Cables can leave a rack-mounted power shelf through an opening in either side wall. An unused opening needs a removable plate. Datum: y back from the shelf's front, z up from its underside; mm.
- Opening: y 77 to 157, from z 130 up through the wall's top edge at z 175.
- A guard strip lines its edge. It covers 3 mm of the wall all round and stands 0.8 proud.
- M4 threads in the wall at y 70 and 164, z 155, with 0.8 washers on them to match the guard.
- The wall's outer face is 7 from the rack post; nothing may touch the post.
- Installers may pull cables across the plate's top edge, so it must not cut them.
- The same plate has to fit both sides: 6,000 a year.

Cables dragged over a raw sheet edge would be cut, so the top edge folds over outward in an open hem. Its outside radius is 2.4, and its top is level with the wall's at z 175.

The hem makes the plate 4.8 thick at the top. With the 0.8 washers it stands 5.6 off the wall and leaves 1.4 to the rack post. The hem also stiffens the long edge between the screws.

The plate is 108 long and reaches down to z 122. It overlaps the opening by 14 at each end and 8 below, so it covers the guard strip as well. Its two 4.5 holes are symmetrical, and turning it round fits it to the other side.

The washers need room beside the guard strip. An M4 washer is 9 across and reaches 4.5 from its thread, but an untrimmed strip begins at 4, so they would overlap by 0.5. The strip's designer is therefore asked to have its outer leg trimmed back by 1 beside each thread, over a length of 6 centred on z 155, before the washer goes on. The strip then begins at 5 there, and the washer lies flat with 0.5 to spare. The plate spans the trim and needs no relief of its own.

At 6,000 a year a small die pays. The plate is pierced and blanked from 1.2 galvanised strip in one stroke, then hemmed. The bottom corners are rounded 4.

The model, in CadQuery:

```python
"""Notch cover. Lies on x = 0, its hem outward. y = 0 is the opening's middle, 117 back from the shelf's front."""

import cadquery as cq

SIDES = (-1, 1)
T = 1.2
BEND = 2 * T
CLEAR = {3: 3.4, 4: 4.5, 5: 5.5, 6: 6.6, 8: 9}
TOP = 175
NOTCH_Z = 130
COVER_PITCH, COVER_SCREW_Z, COVER_R = 94, 155, 4

z, length = TOP - BEND, COVER_PITCH + 14

cover = (
    cq.Workplane("XZ")
    .moveTo(0, NOTCH_Z - 8)
    .lineTo(0, z)
    .threePointArc((BEND, TOP), (2 * BEND, z))
    .lineTo(2 * BEND, z - 6)
    .lineTo(2 * BEND - T, z - 6)
    .lineTo(2 * BEND - T, z)
    .threePointArc((BEND, TOP - T), (T, z))
    .lineTo(T, NOTCH_Z - 8)
    .close()
    .extrude(length / 2, both=True)
    .edges("|X")
    .edges("<Z")
    .fillet(COVER_R)
)

holes = (
    cq.Workplane("YZ")
    .pushPoints([(s * COVER_PITCH / 2, COVER_SCREW_Z) for s in SIDES])
    .circle(CLEAR[4] / 2)
    .extrude(7, both=True)
)

result = cover.cut(holes)
```
